- Passes the torque of a gearbox shaft to a toy robot's track sprocket, which the child pins on and off.
- Datum: shaft axis, at the outer end face of the shaft's sleeve bearing.
- Shaft: 8 mm round up to 0.2 mm, then a square to 5.5 mm, with a hole for a 2 mm tapping screw in its end. The square tapers from 5.4 mm to 5.3 mm at its end, and its corners are rounded to 0.6 mm.
- Sprocket: inner face at 12.0 mm. Four pins, 4.8 mm across, on a 16 mm circle. Each has a collar 5.9 × 1.4 mm at the joint and a barb that opens behind 7.0 mm of wall.
- The hub also keeps the sleeve, 10 mm across, from creeping out.
- Torque: 0.37 N m peak, both ways.
- The track runs round it: stay inside a 40 mm circle.
- Floor dust, indoor; 80,000 a year, two per robot.

Torque comes in through a square and leaves through four pins, and both are mild. Each pin carries 0.37 / 0.008 / 4 = 12 N. The square socket, 5.3 mm deep, bears on flats 4.2 mm wide between the shaft's rounded corners, and sees a peak of 3 × 370 / (4 × 5.3 × 2.1²) = 12 MPa at their edges. ABS does for both.

The shape is a 1.8 mm disc, 24.8 mm across, with five bosses behind it. Four of them are cut off exactly 7 mm below the face, so the barbs open in free air behind them. The middle one, 10.4 mm wide, runs on down to 0.2 mm from the sleeve and shuts it in without rubbing.

The socket has 0.1 mm of play and a lead-in, so it slips on at assembly. A screw from outside holds it; its head lies at the bottom of a 4.9 mm hole, below the face where the sprocket sits.

All holes run along the axis, so a two-plate injection mould parted at the face makes it.

The part in CadQuery (millimetres):

```python
"""Motor hub. z runs outward along the shaft; the sleeve's outer end face, the brief's datum, lies at z = 52."""

import math
import cadquery as cq

GRID = 8
HOLE = 4.9
SINK_D, SINK = 6.2, 0.8  # counterbore that takes a pin's collar or barb
WIDE, THICK = 7.4, 7.8  # the toy kit's common width and thickness; they set the pin bosses and the height of the face
GRIP = 7.0  # wall behind which a barb catches
DRAFT = 0.6
LEAD_IN = 0.3
CENTRE = [(0, 0)]


def pads(d, centres, start, end):
    """Round pads from start to end, d across at start; they narrow toward end by the draft."""
    height, way = abs(end - start), math.copysign(1, end - start)
    pad = cq.Solid.makeCone(
        d / 2, d / 2 - height * math.tan(math.radians(DRAFT)), height, cq.Vector(0, 0, start), cq.Vector(0, 0, way)
    )
    return cq.Workplane("XY").pushPoints(centres).eachpoint(lambda loc: pad.moved(loc))


def cones(d, centres, start, end):
    """Round cores from start to end, where they are d across; they widen toward start by the draft."""
    deep = abs(end - start)
    return pads(d + 2 * deep * math.tan(math.radians(DRAFT)), centres, start, end)


SPROCKET_PINS = [(GRID, 0), (0, GRID), (-GRID, 0), (0, -GRID)]
SCREW_CLEAR = 2.2
BOX_BOSS_TOP = 52
SHAFT_SQUARE = 5.4
SHAFT_END = 57.5
HUB_LOW, HUB_D, HUB_SEAT = 56, 24.8, 59

foot, face = BOX_BOSS_TOP + 0.2, HUB_LOW + THICK

shaft_socket = (
    cq.Workplane("XY", origin=(0, 0, foot))
    .rect(SHAFT_SQUARE + 0.1, SHAFT_SQUARE + 0.1)
    .extrude(SHAFT_END - foot, taper=DRAFT)
)
lead_in = (
    cq.Workplane("XY", origin=(0, 0, foot))
    .rect(SHAFT_SQUARE + 2 * LEAD_IN, SHAFT_SQUARE + 2 * LEAD_IN)
    .extrude(LEAD_IN, taper=45)
)

result = (
    pads(HUB_D, CENTRE, face, face - 1.8)
    .union(pads(WIDE + 0.4, SPROCKET_PINS, face - 1.7, face - GRIP))
    .union(pads(10.4, CENTRE, face - 1.7, foot))
    # Holes for the kit's pins; the barb catches behind the wall
    .cut(cones(HOLE - 0.04, SPROCKET_PINS, face + 0.3, face - GRIP - 0.1))
    .cut(cones(SINK_D, SPROCKET_PINS, face + 0.3, face - SINK))
    .cut(shaft_socket)
    .cut(lead_in)
    .cut(cones(HOLE, CENTRE, face + 0.1, HUB_SEAT))
    .cut(cones(SCREW_CLEAR, CENTRE, HUB_SEAT + 0.1, SHAFT_END))
)
```
